A 0.6 kg battery is strapped on top of this part, the roof of a quadcopter, and presses down with 56 N at full thrust. The roof rests on eight standoffs with M3 threads at (±15.5, -73), (±9.3, -40), (±9.3, 28) and (±9.7, 78) mm from the aircraft's centre, nose toward -y. Propellers sweep circles of 89 mm radius about (±111.5, ±96.5) mm at nearly the same height, so the roof must stay out of them. A camera pivots at y = -67, 14 mm below the roof, and its 14 mm wide lens, 17 mm long from the pivot, has to look up by 40 degrees. The whole aircraft may weigh 470 g empty, and 2,000 are built a year.

The battery's weight has to reach the standoffs through as little material as possible. I rout the roof from 2 mm phenolic laminate, with a lattice of triangular windows over the longest span, from y = -40 to 28.

If the 56 N spreads evenly there, the moment is 56 × 68/8 = 476 N mm. The lattice leaves about 11.5 mm of width at mid-span, a section of 7.7 mm³, so the stress is 62 MPa. That is the figure to prove by a load test.

The plate is about 165 mm long. It is 38.8 mm wide at the nose standoffs, which keeps it 5.8 mm from the propeller tips, and 26.6 mm along the lattice. A notch between two nose prongs gives the lens room to tilt up. The standoff holes are 3.2 mm. Small slots and a 7 mm hole for an antenna socket are cut in the same job.

CAD program (CadQuery, mm):

```python
"""Top plate."""

import math
import cadquery as cq

CORNERS = [(-1, -1), (1, -1), (1, 1), (-1, 1)]  # front right, front left, rear left, rear right
TOP_T = 2
M3_CLEAR = 3.2
NOSE_POST, FRONT_POST, REAR_POST, TAIL_POST = (15.5, -73), (9.3, -40), (9.3, 28), (9.7, 78)
WINDOW_R = 0.8
RELIEF_D = 1.1
CHEEK_SLOT_X, CHEEK_SLOT_W = 10.5, 2.6
TOP_OUTLINE = [(0, -73, 0), (6.8, -73, 9), (9.9, -82.2, 1), (19.4, -78.2, 8), (19.4, -70.4, 3), (14.8, -65.4, 3), (14.8, -46, 5),
               (15.8, -43, 5), (15.8, -38, 3), (13.3, -34.5, 3), (13.3, 21, 3), (16.2, 25.5, 3), (16.2, 31.5, 3), (13.6, 36, 4),
               (12.6, 48, 10), (10.2, 59, 3), (14.7, 66.5, 3), (14.3, 74, 8), (13, 80, 2), (8.3, 83.4, 1), (5, 76.5, 3), (0, 73, 1)]
LATTICE_Y = -6
LATTICE_INNER = [(1.6, 2.2), (10.2, 2.2), (1.6, 11.5)]  # the three triangles of a quarter, from the lattice's middle
LATTICE_SIDE = [(1.6, 15.3), (9.6, 6.4), (9.6, 24.2)]
LATTICE_END = [(1.5, 19), (9.4, 27.6), (1.5, 36.6)]
EYE = [(1.3, -66.6), (6.4, -60.7), (8.7, -63.4), (7.2, -72.3), (2.4, -69.9)]
BROW = [(0, -46, 3), (7.6, -48.7, 0.8), (7.6, -50.5, 0.8), (0, -50.5, 0)]
TAIL_WINDOW = [(0, 59.4, 1), (4.2, 56.8, 1), (6, 36.6, 1), (0, 32, 1)]
GILL_AT, GILL_PITCH, GILL_L, GILL_W, GILL_ANGLE = (11.7, -58.2), 6, 3.7, 1.7, -22
TOP_CHEEK_SLOTS = [(-46, 3), (-71.7, 3.6)]  # y, length
SMA_Y, SMA_D, SMA_SCREW_X, SMA_SCREW_D = 66.6, 7, 6.3, 2  # seat of a flanged SMA socket


def both(*points):
    """Each point and its twin across the centre line."""
    return [(side * x, y) for x, y in points for side in (-1, 1)]


def outline(corners):
    """A closed outline through (x, y, corner radius)."""
    points, ends = [cq.Vector(x, y) for x, y, _ in corners], []
    for before, here, after, (*_, radius) in zip(points[-1:] + points, points, points[1:] + points[:1], corners):
        back, on = (before - here).normalized(), (after - here).normalized()
        reach = radius / math.tan(back.getAngle(on) / 2)
        ends.append((here + back * reach, here + on * reach))
    first = ends[0][1]
    wire = cq.Workplane("XY").moveTo(first.x, first.y)
    for start, end in ends[1:] + ends[:1]:
        wire = wire.lineTo(start.x, start.y).tangentArcPoint((end.x, end.y), relative=False)
    return wire.close()


def mirrored(half):
    """All the corners of an outline, from its half at +x."""
    return [c for c in half + [(-x, y, r) for x, y, r in reversed(half) if x] if c[0] or c[2]]


def window(points, side=1, way=1, y0=0):
    return [(side * x, y0 + way * y, WINDOW_R) for x, y in points]


def lattice(*triangles):
    """Each triangle in all four quarters of the lattice."""
    return [window(points, side, way, LATTICE_Y) for points in triangles for side, way in CORNERS]


def slot_reliefs(slots):
    inset = 0.2
    return [(x + i * (CHEEK_SLOT_W / 2 - inset), y + j * (length / 2 - inset))
            for at, length in slots for x, y in both((CHEEK_SLOT_X, at)) for i, j in CORNERS]


POSTS = both(NOSE_POST, FRONT_POST, REAR_POST, TAIL_POST)
TOP_WINDOWS = [*lattice(LATTICE_INNER, LATTICE_SIDE, LATTICE_END), window(EYE), window(EYE, -1), mirrored(BROW), mirrored(TAIL_WINDOW)]
TOP_HOLES = {M3_CLEAR: POSTS, SMA_D: [(0, SMA_Y)], SMA_SCREW_D: both((SMA_SCREW_X, SMA_Y)), RELIEF_D: slot_reliefs(TOP_CHEEK_SLOTS)}

part = outline(mirrored(TOP_OUTLINE)).extrude(TOP_T)

for corners in TOP_WINDOWS:
    part = part.cut(outline(corners).extrude(TOP_T))

for side in (-1, 1):
    gills = [(side * GILL_AT[0], GILL_AT[1] + k * GILL_PITCH) for k in (-1, 0, 1)]
    part = part.cut(cq.Workplane("XY").pushPoints(gills).slot2D(GILL_L, GILL_W, side * GILL_ANGLE).extrude(TOP_T))

for at, length in TOP_CHEEK_SLOTS:
    part = part.cut(cq.Workplane("XY").pushPoints(both((CHEEK_SLOT_X, at))).rect(CHEEK_SLOT_W, length).extrude(TOP_T))

for diameter, places in TOP_HOLES.items():
    part = part.cut(cq.Workplane("XY").pushPoints(places).circle(diameter / 2).extrude(TOP_T))

result = part
```
